- A cap over the pressure sensor that lets a toy drone hold its height.
- The sensor must feel slow changes of air pressure, but not gusts from the rotors, and no light.
- It lies on a foam collar, 6.2 x 5.6 mm, with a window of 3.2 x 2.6 mm round the sensor. The collar's top is sticky.
- The sensor's top, with its vent, lies 0.55 mm below the collar's top and must stay uncovered by glue.
- There are 4 mm of free height above the collar.
- Placed by hand with tweezers; 30,000 a year.

Air has to seep through this cap slowly, so I use open-cell foam and no hole. Gusts lose their force in the cells, while a real change of height still reaches the sensor. Light is blocked as well.

The cap has the collar's outline, 6.2 x 5.6 mm, so it seals round the whole window and is easy to place by eye. It carries no adhesive of its own: the collar's is enough, and a glue film across the window would close the cells.

It is 2 mm thick. That leaves half of the height above it free, so nothing squeezes the foam down onto the vent. Corners of 0.8 mm radius suit a simple cutting die, which makes the piece in one stroke.

CAD program (build123d, mm):

```python
"""Barometer foam. Open cells and no adhesive: pressure passes, rotor wash and light don't."""

import math
from build123d import *

DRAFT = 0.7
FOAM = (6.2, 5.6, 2)
FOAM_R = 0.8


def outline(corners, plane=Plane.XY, grow=0.0):
    """A polygon of (u, v) or (u, v, corner radius), its sides moved out by grow."""
    points = [Vector(c[0], c[1]) for c in corners]
    radii = [c[2] if len(c) > 2 else 0 for c in corners]
    if sum(a.cross(b).Z for a, b in zip(points, points[1:] + points[:1])) < 0:
        points, radii = points[::-1], radii[::-1]
    moved = []
    for k, point in enumerate(points):
        a, b = (point - points[k - 1]).normalized(), (points[(k + 1) % len(points)] - point).normalized()
        moved.append(point + Vector(a.Y + b.Y, -a.X - b.X) * (grow / (1 + a.dot(b))))
        radii[k] = radii[k] and max(radii[k] + math.copysign(1, a.cross(b).Z) * grow, 0.3)
    with BuildSketch(plane) as sketch:
        Polygon(*[(p.X, p.Y) for p in moved], align=None)
        for point, radius in zip(moved, radii):
            if radius:
                fillet(sketch.vertices().sort_by_distance(point)[0], radius)
    return sketch.sketch


def rectangle(u0, u1, v0, v1, radius=0):
    return [(u0, v0, radius), (u1, v0, radius), (u1, v1, radius), (u0, v1, radius)]


def block(corners, wide, narrow, lean=DRAFT, grow=0.0):
    """The outline at height wide, drafted in toward height narrow."""
    with BuildPart() as part:
        extrude(outline(corners, Plane.XY.offset(wide), grow), amount=narrow - wide)
        if lean:
            draft(part.faces().sort_by(Axis.Z)[1:-1], Plane((0, 0, wide), z_dir=(0, 0, narrow - wide)), lean)
    return part.part


with BuildPart() as foam:
    add(block(rectangle(-FOAM[0] / 2, FOAM[0] / 2, -FOAM[1] / 2, FOAM[1] / 2, FOAM_R), 0, FOAM[2], 0))

result = foam.part
```
